A small pouch cell lies loose in the bay of a toy quadcopter, under the circuit board. Design what stops it rattling. Take the centre of the pouch's top face as datum, y along its length.

The pouch is 14 mm wide, 19 mm long and 6.5 mm thick, and weighs 2.6 g. The board's back is flat and bare, 1.75 mm above the pouch. A protection strip, 11 mm wide and 1 mm high, covers y = 6.3 to 9.9 mm and must stay free. With age the pouch may swell by 0.65 mm. When new, it should feel no more than 5 N. The piece must stay on the cell while the board is lowered. Quantity: 100,000 a year.

The gap changes as the cell ages, so the piece must be soft over a long stroke. I choose soft PU foam with its own adhesive, die cut from strip.

At 2.5 mm thick it is squeezed 30 % in the 1.75 mm gap. Foam of 20 kPa at that squeeze presses with 0.02 x 12 x 15 = 3.6 N, about 140 times the cell's weight. If the pouch swells by 0.65 mm, the gap falls to 1.1 mm and the foam is squeezed 56 %, so it still has room to give.

The outline is 12 x 15 mm. Centred at y = -1.6 mm, it stays 0.4 mm clear of the strip and of the pouch's other end. The corners have a 1 mm radius.

CAD program (build123d, mm):

```python
"""Foam pad, unsqueezed, about its own middle, which sits at y = -1.6 from the centre of the pouch's top face. z = 0 is the glued side, on the pouch."""

from build123d import *

FOAM_W, FOAM_L, FOAM_T, FOAM_R = 12, 15, 2.5, 1  # soft PU foam between the pouch and the board's bare back, squeezed 30 % (4 N), and 56 % by a swollen cell

with BuildPart() as pad:
    with BuildSketch():
        RectangleRounded(FOAM_W, FOAM_L, FOAM_R)
    extrude(amount=FOAM_T)

result = pad.part
```
